On top of a furnace's portal, one part holds the process tube's upper seal and the drive of the lift behind it. Positions are from the tube's axis, to the side / behind.

- Seal sleeve: 94 mm body, flange on top, M6 threads at ±47.2 / 27.3. It must be centred before tightening.
- Portal rail underneath, 95 to 155 behind, nuts at ±52 / 110 and 140.
- Reducer underneath: 40 mm pilot at 0 / 203, M5 threads on a 60 mm circle.
- Two posts underneath: M5 threads at ±60 / 189 and 213, 4 mm dowels at ±60 / 201.
- Motor stand on top: M6 threads at ±7 / 151, 4 mm dowels at ±18 / 151.
- Two cable mounts, 20 mm square, on top at 32 / 125 and 90 / 205.
- Vacuum pulls the sleeve down with 510 N.
- 30 pieces a year.

Tube and lift must stay parallel and 203 mm apart, so one plate locates both. It is cut from 12 mm precision plate in 6061-T6. The fork and the reducer's 40 mm bore come from one set-up.

The front is an open fork with a 95 mm mouth. It leaves 0.5 mm round the sleeve, but the sleeve's M6 screws have only 0.3 mm each way in their 6.6 mm holes, and that is the room for centring it on the tube.

From the axis to the rail's edge the plate is a cantilever: 510 N x 95 mm = 48 N m, over 132 x 12² / 6 = 3,170 mm³, is 15 N/mm². It bends by about 0.1 mm, so it needs no ribs.

The motor stand's screws come from below and are sunk 7 mm, because their heads lie over the rail. They must go in before the plate is mounted. Dowel holes of 4.02 mm keep stand and posts in line with the reducer.

Behind the rail the plate widens to 220 mm, which gives the rear cable mount its seat.

The part in build123d (millimetres):

```python
"""Head plate."""

import math
from build123d import *

RIGHT, LEFT, BACK, FRONT, UP, DOWN = (Vector(v) for v in ((1, 0, 0), (-1, 0, 0), (0, 1, 0), (0, -1, 0), (0, 0, 1), (0, 0, -1)))
CUT, SIDES = Mode.SUBTRACT, (-1, 1)
PROFILE = 60
UPRIGHT_Y = 95
UPRIGHT_BACK = UPRIGHT_Y + PROFILE
REDUCER_PILOT = 40
LEAD_IN = 0.5
LIFT_Y = 203
LIFT_X = 66
HEAD_POST_T = 12
HEAD_POST_HOLES = (-14, 10)
REDUCER_PCD = 60
DOWEL_FIT = 4.02
SERVO_STOOL_Y = 145
FORK_T, FORK_X, FORK_TIP = 12, 66, -10
HEAD_PLATE_SCREWS = [(x, UPRIGHT_Y + y) for x in (-52, 52) for y in (15, 45)]
FLANGE_PCD = 109
SLEEVE_D = 94
FORK_ANGLES = (30, 150)
CLEAR = {3: 3.4, 4: 4.5, 5: 5.5, 6: 6.6}
CAP_HEAD = {3: (5.5, 3, 2.5), 4: (7, 4, 3), 5: (8.5, 5, 4), 6: (10, 6, 5)}


def at(origin, up=UP, x=None):
    """The place at origin whose z axis points along up."""
    return Location(Plane(origin, x_dir=x, z_dir=up))


def polar(r, angle, z=0):
    return Vector(r * math.cos(math.radians(angle)), r * math.sin(math.radians(angle)), z)


def bolt_circle(d, z=0, angles=(45, 135, 225, 315)):
    return [polar(d / 2, angle, z) for angle in angles]


def block(xs, ys, zs, mode=Mode.ADD):
    """A box between two values on each axis."""
    with Locations(tuple(sum(span) / 2 for span in (xs, ys, zs))):
        Box(*(abs(b - a) for a, b in (xs, ys, zs)), mode=mode)


def drill(d, points, way, depth):
    with Locations(*[at(p, way) for p in points]):
        Cylinder(d / 2, depth, align=(Align.CENTER, Align.CENTER, Align.MIN), mode=CUT)


def bored_seat(d, mouth, way, depth):
    """A bore that takes a pilot or a bearing, with its lead-in."""
    drill(d, [mouth], way, depth)
    with Locations(at(mouth, way)):
        Cone(d / 2 + LEAD_IN, d / 2, LEAD_IN, align=(Align.CENTER, Align.CENTER, Align.MIN), mode=CUT)


def counterbore(thread, points, way, depth, sink):
    drill(CLEAR[thread], points, way, depth)
    drill(CAP_HEAD[thread][0] + 1, points, way, sink)


def outline(points):
    """A face through corners (u, v) or (u, v, radius)."""
    face = Face(Wire.make_polygon([p[:2] for p in points]))
    for u, v, radius in (p for p in points if len(p) == 3):
        face = face.fillet_2d(radius, [min(face.vertices(), key=lambda c: math.hypot(c.X - u, c.Y - v))])
    return face


def prism(face, axis, span, mode=Mode.ADD):
    """Extrudes a face along an axis; its u and v are y, z for "X", x, z for "Y" and x, y for "Z"."""
    plane, way = {"X": (Plane.YZ, RIGHT), "Y": (Plane.XZ, BACK), "Z": (Plane.XY, UP)}[axis]
    extrude(face.moved(Location(way * span[0]) * plane.location), amount=span[1] - span[0], dir=way, mode=mode)


HEAD_POST_X = LIFT_X - HEAD_POST_T / 2
HEAD_POST_SCREWS = [(s * HEAD_POST_X, y) for s in SIDES for y in HEAD_POST_HOLES]
HEAD_DOWELS = [(s * HEAD_POST_X, sum(HEAD_POST_HOLES) / 2) for s in SIDES]  # keep the reducer on the screw's axis
SERVO_STOOL_SCREWS, SERVO_STOOL_DOWELS = ([(s * x, SERVO_STOOL_Y + 6) for s in SIDES] for x in (7, 18))


def fork(rear_x, rear_y):
    """A plate whose front holds a seal sleeve."""
    half = [(FORK_X, FORK_TIP, 2), (FORK_X, rear_y[0], 9), (rear_x, rear_y[0], 3), (rear_x, rear_y[1], 3)]
    prism(outline(half + [(-x, *rest) for x, *rest in half[::-1]]), "Z", (0, FORK_T))
    drill(SLEEVE_D + 1, [(0, 0, 0)], UP, FORK_T)
    block((-(SLEEVE_D + 1) / 2, (SLEEVE_D + 1) / 2), (FORK_TIP, 0), (0, FORK_T), CUT)
    drill(CLEAR[6], bolt_circle(FLANGE_PCD, 0, FORK_ANGLES), UP, FORK_T)


axis = Vector(0, LIFT_Y, FORK_T)
with BuildPart() as plate:
    fork(110, (UPRIGHT_BACK + 5, 240))
    drill(CLEAR[6], HEAD_PLATE_SCREWS, UP, FORK_T)
    bored_seat(REDUCER_PILOT, (0, LIFT_Y, 0), UP, FORK_T)
    counterbore(5, [axis + p for p in bolt_circle(REDUCER_PCD) + HEAD_POST_SCREWS], DOWN, FORK_T, 6)
    counterbore(6, SERVO_STOOL_SCREWS, UP, FORK_T, 7)
    drill(DOWEL_FIT, SERVO_STOOL_DOWELS + [(x, LIFT_Y + y) for x, y in HEAD_DOWELS], UP, FORK_T)

result = plate.part
```
